- Job: the floor between a camera mount's electronics and its pan drive. It also holds the sockets and the display.
- Datum: pan axis at (0, 0), x forward.
- Below: four M2.5 standoffs at (±29, ±24.5). A slide switch, 13 x 6.8 mm, lies at (−19, 24) and is worked by finger from above.
- Above: four 5 mm pillars, M3, at (±17, ±17). Between them hangs a servo, 0.8 mm clear at its lowest point; its plug faces down at (14, −5), and two leads pass there.
- Panel parts: M8 power jack at (−41.8, 23.5); 6.35 mm antenna thread at (−28, −10); display glass 11.5 x 30 mm at (−42, −5) with M2 screws 19.2 mm either side of its middle in y.
- A lamp lead comes down at (−28, 10); its plug is 5.8 x 4.2 mm. This lead and one on top need strain relief near (−7, 9.5).
- Load: 2.94 N m about the pan axis; a 30 N knock 164 mm up.
- 2,000 a year.

All the interfaces lie in one plane, so the deck is a flat laser-cut plate of 1.5 mm 5052-H32, tumbled and anodised. The pillars stand only 14 mm from the standoffs, so the load crosses short strips of sheet.

A 23 x 21.6 mm window under the servo lets both leads through. The lamp's plug measures 7.2 mm corner to corner and passes a 7.5 mm hole. Tumbling takes off that hole's sharp edge; it has no grommet.

For strain relief, two slots leave a 5 mm web between them. One 2.5 mm cable tie round the web grips the upper lead on top and the lamp lead below.

Along the sides the plate draws in to about 20 mm from the middle, with tabs out to the standoffs. That leaves the slide switch open to a finger from above.

The remaining holes follow their fittings: 8.2 mm for the jack, 6.5 mm for the antenna, and a window 0.8 mm larger than the display's glass.

The model, in FreeCAD:

```python
"""Deck."""

import math

import FreeCAD as App
import Part
from FreeCAD import Vector

SHEET = 1.5
CLEAR_M2, CLEAR_M25, CLEAR_M3 = 2.2, 2.7, 3.4


def corners(x, y):
    return [(sx * x, sy * y) for sx, sy in ((1, 1), (-1, 1), (-1, -1), (1, -1))]


STACK_X, STACK_Y = 29, 24.5  # Raspberry Pi mounting holes, 58 x 49
STACK = corners(STACK_X, STACK_Y)
PILLARS = corners(17, 17)
DECK_HALF = [(28, 0), (28, 1.5, 1.2), (30, 1.5, 0.5), (32.2, 4, 1.5), (32.2, 27.7, 3.1), (25.8, 27.7, 3.1), (25.8, 19.3, 0.8), (21, 19.3, 2), (19, 20.6, 2), (15, 20.6, 2),
             (13, 19.3, 2), (4.5, 19.3, 2), (1.7, 16.5, 1.5), (1.7, 12.7, 1.6), (-1.7, 12.7, 1.6), (-1.7, 16.5, 1.5), (-4.5, 19.3, 2), (-13, 19.3, 2), (-15, 20.6, 2),
             (-19, 20.6, 2), (-21, 19.3, 2), (-25.8, 19.3, 0.8), (-25.8, 27.7, 3), (-35.5, 27.7, 2), (-38.3, 30, 2), (-45, 30, 2), (-50.6, 24.5, 2), (-50.6, 0)]
DECK_WINDOW_X, DECK_WINDOW = 8.5, (23, 21.6)  # lets the bus leads out of the pan servo
TIE_AT = (-7, 9.5)
TIE_SPAN = 5
TIE_W = 2.5
ANTENNA_AT, PANEL_HOLE = (-28, -10), 6.5  # SMA bulkhead hole
LEAD_HOLE_AT, LEAD_HOLE = (-28, 10), 7.5  # passes the lamp's plug
JACK_AT, JACK_HOLE = (-41.8, 23.5), 8.2
DISPLAY_AT = (-42, -5)
DISPLAY_GLASS = (11.5, 30)
DISPLAY_HOLES = [(0, s * 19.2) for s in (1, -1)]
DISPLAY_SCREWS = [(DISPLAY_AT[0] + x, DISPLAY_AT[1] + y) for x, y in DISPLAY_HOLES]


def outline(points):
    """A face through rounded corners (u, v, radius)."""
    places = [Vector(u, v, 0) for u, v, radius in points]
    arcs = []
    for i, (u, v, radius) in enumerate(points):
        corner = places[i]
        back = (places[i - 1] - corner).normalize()
        ahead = (places[(i + 1) % len(places)] - corner).normalize()
        half_angle = back.getAngle(ahead) / 2
        reach = radius / math.tan(half_angle)
        middle = (back + ahead).normalize() * (radius / math.sin(half_angle) - radius)
        arcs.append((corner + back * reach, corner + middle, corner + ahead * reach))
    edges = []
    for i, (start, middle, end) in enumerate(arcs):
        edges.append(Part.LineSegment(arcs[i - 1][2], start).toShape())
        edges.append(Part.Arc(start, middle, end).toShape())
    return Part.Face(Part.Wire(edges))


def mirrored(half, su, sv):
    """A run of corners that ends on a line of symmetry, and its image on the way back."""
    return half[:-1] + [(su * p[0], sv * p[1], *p[2:]) for p in half[-2::-1]]


def both_halves(half, su=1, sv=-1):
    return outline(mirrored(half, su, sv)[1:-1])


def rounded_rectangle(x, y, width, height, radius):
    return outline([(x + u, y + v, radius) for u, v in corners(width / 2, height / 2)])


def slot(x, y, separation, width):
    s, r = separation / 2, width / 2
    return Part.Face(Part.Wire([
        Part.LineSegment(Vector(x - s, y - r, 0), Vector(x + s, y - r, 0)).toShape(),
        Part.Arc(Vector(x + s, y - r, 0), Vector(x + s + r, y, 0), Vector(x + s, y + r, 0)).toShape(),
        Part.LineSegment(Vector(x + s, y + r, 0), Vector(x - s, y + r, 0)).toShape(),
        Part.Arc(Vector(x - s, y + r, 0), Vector(x - s - r, y, 0), Vector(x - s, y - r, 0)).toShape(),
    ]))


up = Vector(0, 0, SHEET)
cutters = []
for places, d in ((STACK, CLEAR_M25), (PILLARS, CLEAR_M3), ([ANTENNA_AT], PANEL_HOLE), ([LEAD_HOLE_AT], LEAD_HOLE), ([JACK_AT], JACK_HOLE), (DISPLAY_SCREWS, CLEAR_M2)):
    for x, y in places:
        cutters.append(Part.makeCylinder(d / 2, SHEET, Vector(x, y, 0)))
cutters.append(rounded_rectangle(*DISPLAY_AT, DISPLAY_GLASS[0] + 0.8, DISPLAY_GLASS[1] + 0.8, 0.6).extrude(up))
cutters.append(rounded_rectangle(DECK_WINDOW_X, 0, *DECK_WINDOW, 4).extrude(up))
for side in (-1, 1):
    cutters.append(slot(TIE_AT[0], TIE_AT[1] + side * (TIE_SPAN + SHEET) / 2, TIE_W, SHEET).extrude(up))

deck = both_halves(DECK_HALF).extrude(up).cut(cutters)

result = deck
Part.show(result)
```
